A robot's cables run through the hollow underside of its cast base, from a connector box at the back to the swing axis. Something must carry them there and keep them off the floor while the robot is moved and bolted down.

Take the swing axis as datum, x forward. The hollow has an eight-sided part with walls 358 to 379 from the axis, where only the block round the stop pin reaches in to about 330, a passage 180 wide, and the box's room from x −693 to −376, 660 wide. Six bosses with M6 threads end 16 mm above the floor: four on a 590 circle at 45 degrees to x, and two at x −580, y ±308. Nothing may touch the floor, screw heads included. A stop pin rocks through the hollow at x −40, from y 330 outward.

It need not be watertight. It is fitted last, with the base lifted. 400 a year.

Sixteen millimetres have to hold sheet and screw heads. With 3 mm steel and 6 mm heads, 7 mm of air remains above the floor. A pressed tray would need tooling and depth that isn't there, so this is a flat sheet, laser-cut from S235 and zinc plated against floor damp.

The outline follows the cables: an octagon 645 across its rounded corners under the swing axis, a neck 168 wide through the passage, and a rectangle of 307 by 650 under the connector box. In the passage and box it clears the casting by 5 to 6 mm, so the rough cast walls don't need machining.

Round the octagon the gaps to the cast walls are wider, 45 to 105 mm except at the stop pin's block, which is acceptable because the plate only carries and guards, and the cables lie well inside its edge. The corner nearest the stop pin stays 7 mm from it.

Six 6.6 mm holes match the bosses. The plate weighs about 12 kg, which one fitter can hold up.

The part in OpenSCAD (millimetres):

```openscad
// Bottom plate.

$fn = 96;
eps = 0.5;

CLEAR = 6.6; // M6
BASE_BACK = -731;
BOX_FRONT = -332;
BOX_HALF = 345;
BOTTOM_D = 650;
BOTTOM_CIRCLE = 590;
t = 3;

function polar(r, angle) = [r * cos(angle), r * sin(angle)];

function ring_of(d, count, first = 0) =
    [for (k = [0 : count - 1]) polar(d / 2, first + 360 * k / count)];

function unit(v) = v / norm(v);

// The points of an arc of radius r that rounds the corner p between its neighbours.
function rounded(before, p, after, r) =
    let (
        a = unit(before - p),
        b = unit(after - p),
        half = acos(a * b) / 2,
        centre = p + unit(a + b) * r / sin(half),
        v = p + a * r / tan(half) - centre,
        turn = sign(cross(-a, b)) * (180 - 2 * half),
        steps = ceil($fn * abs(turn) / 360)
    )
    [for (k = [0 : steps])
        let (w = turn * k / steps)
        centre + [v.x * cos(w) - v.y * sin(w), v.x * sin(w) + v.y * cos(w)]];

// A face through corners [x, y, radius].
module outline(corners) {
    n = len(corners);
    points = [for (c = corners) [c.x, c.y]];
    polygon([
        for (k = [0 : n - 1])
            each rounded(points[(k + n - 1) % n], points[k], points[(k + 1) % n], corners[k][2])
    ]);
}

DECK_BOSSES = ring_of(BOTTOM_CIRCLE, 4, 45);
BOX_BOSSES = [for (s = [1, -1]) [-580, s * (BOX_HALF - 37)]];
BOTTOM_SCREWS = concat(DECK_BOSSES, BOX_BOSSES);

BOTTOM_HALF = [
    for (k = [1 : 3]) let (p = ring_of(BOTTOM_D, 8)[k]) [p.x, p.y, 30],
    [-290, 84, 10],
    [BOX_FRONT - 49, 84, 10],
    [BOX_FRONT - 49, BOX_HALF - 20, 24],
    [BASE_BACK + 43, BOX_HALF - 20, 24]
];

BOTTOM_OUTLINE = concat(
    [[BOTTOM_D / 2, 0, 30]],
    BOTTOM_HALF,
    [for (k = [len(BOTTOM_HALF) - 1 : -1 : 0])
        let (c = BOTTOM_HALF[k]) [c.x, -c.y, c[2]]]
);

difference() {
    linear_extrude(height = t)
        outline(BOTTOM_OUTLINE);

    for (p = BOTTOM_SCREWS)
        translate([p.x, p.y, -eps])
            cylinder(d = CLEAR, h = t + 2 * eps);
}
```
